Please design the driven pulley of a short belt conveyor. We need 88 a year.

Measure along its axis from the belt's middle. The belt is 78 wide and 2 thick, with a smooth fabric back, and must run at 10 m/min when the pulley turns at 100 rpm. It has to stay centred without edge guides. Its two strands pull with 650 N together.

- **Side plates:** inner faces at 42 on both sides.
- **Drive-side bearing:** 10 × 22 × 6, from 42 to 48; its inner ring is 13.8 across.
- **Idle-side bearing:** 10 × 19 × 5, from 42 to 47; its inner ring is 12.9 across.
- **Timing pulley:** bore 10, from 52 to 78 on the drive side, with a 3 × 3 × 20 parallel key. It brings 5.2 N m, and its belt pulls sideways with about 550 N at 68.5.

The conveyor works indoors, 4,000 hours a year.

At 100 rpm, 10 m/min needs a running diameter of 32 at the belt's mid-thickness, so the body is 30. It is 80 wide. The middle 30 is cylindrical and the ends taper to 29.6, and this crown centres the belt. A knurl grips the smooth fabric.

Body and journals are one piece of C45, turned from both ends, so nothing can slip. Collars of 12.5 touch only the inner rings, which are 12.9 and 13.8 across. The journals are 10.005, a light press in the bearings. Beyond 48 the drive end drops to 9.98, so the timing pulley slides on.

The keyseat is 1.8 deep and runs from 51 to 71. Bending is highest inside the drive-side bearing: 550 N × 23.5 mm = 12.9 N m on 98 mm³ gives 132 MPa. C45 yields at about 300 MPa, but fatigue there and at the keyseat is still to be tested. The finished pulley is blackened.

The model, in build123d:

```python
"""Head pulley. Crowned to centre the belt. The knurl that grips the belt's fabric back is not drawn, but must be made. The keyed journal points to +z."""

from build123d import *

PULLEY_D = 30
PULLEY_W = 80
BED = (84, 524, 15)
INNER = BED[0] / 2
CROWN = 0.4
CROWN_W = 30
SMALL_BEARING = (10, 12.9, 19, 5)
JOURNAL = SMALL_BEARING[0] + 0.005
SHAFT_D, SHAFT_L = 10, 32
KEY_W = 3
KEY_L = 20
KEY_Z = 19
KEY_FLOOR = 3.2
JOURNAL_END = INNER + SHAFT_L
REAR = (1, 0, 0)


def spin(outline):
    """Adds a solid of revolution about z, from its outline of (diameter, z), to the open part."""
    with BuildSketch(Plane.XZ) as half:
        Polygon(*[(d / 2, z) for d, z in outline], align=None)
    revolve(half.sketch, Axis.Z)


C = 0.5
COLLAR = 12.5
GEAR_SEAT = SHAFT_D - 0.02
PULLEY_STUB = INNER + SMALL_BEARING[3] + 1
PULLEY_HALF = [(PULLEY_D, CROWN_W / 2), (PULLEY_D - CROWN, PULLEY_W / 2 - C), (PULLEY_D - CROWN - 2 * C, PULLEY_W / 2), (COLLAR, PULLEY_W / 2), (COLLAR, INNER),
               (JOURNAL, INNER), (JOURNAL, PULLEY_STUB - C)]
IDLE_END = PULLEY_HALF + [(JOURNAL - 2 * C, PULLEY_STUB)]
GEAR_END = PULLEY_HALF + [(GEAR_SEAT, PULLEY_STUB), (GEAR_SEAT, JOURNAL_END - C), (GEAR_SEAT - 2 * C, JOURNAL_END)]


def key(z, mode=Mode.ADD):
    """A parallel key on the +x side of a shaft along z, or its seat, in the open part."""
    with BuildSketch(Plane.YZ.offset(KEY_FLOOR)) as outline, Locations((0, z)):
        SlotOverall(KEY_L, KEY_W, 90)
    extrude(outline.sketch, KEY_W, dir=REAR, mode=mode)


with BuildPart() as p:
    spin([(0, -PULLEY_STUB), *[(d, -z) for d, z in IDLE_END[::-1]], *GEAR_END, (0, JOURNAL_END)])
    key(INNER + KEY_Z, Mode.SUBTRACT)

result = p.part
```
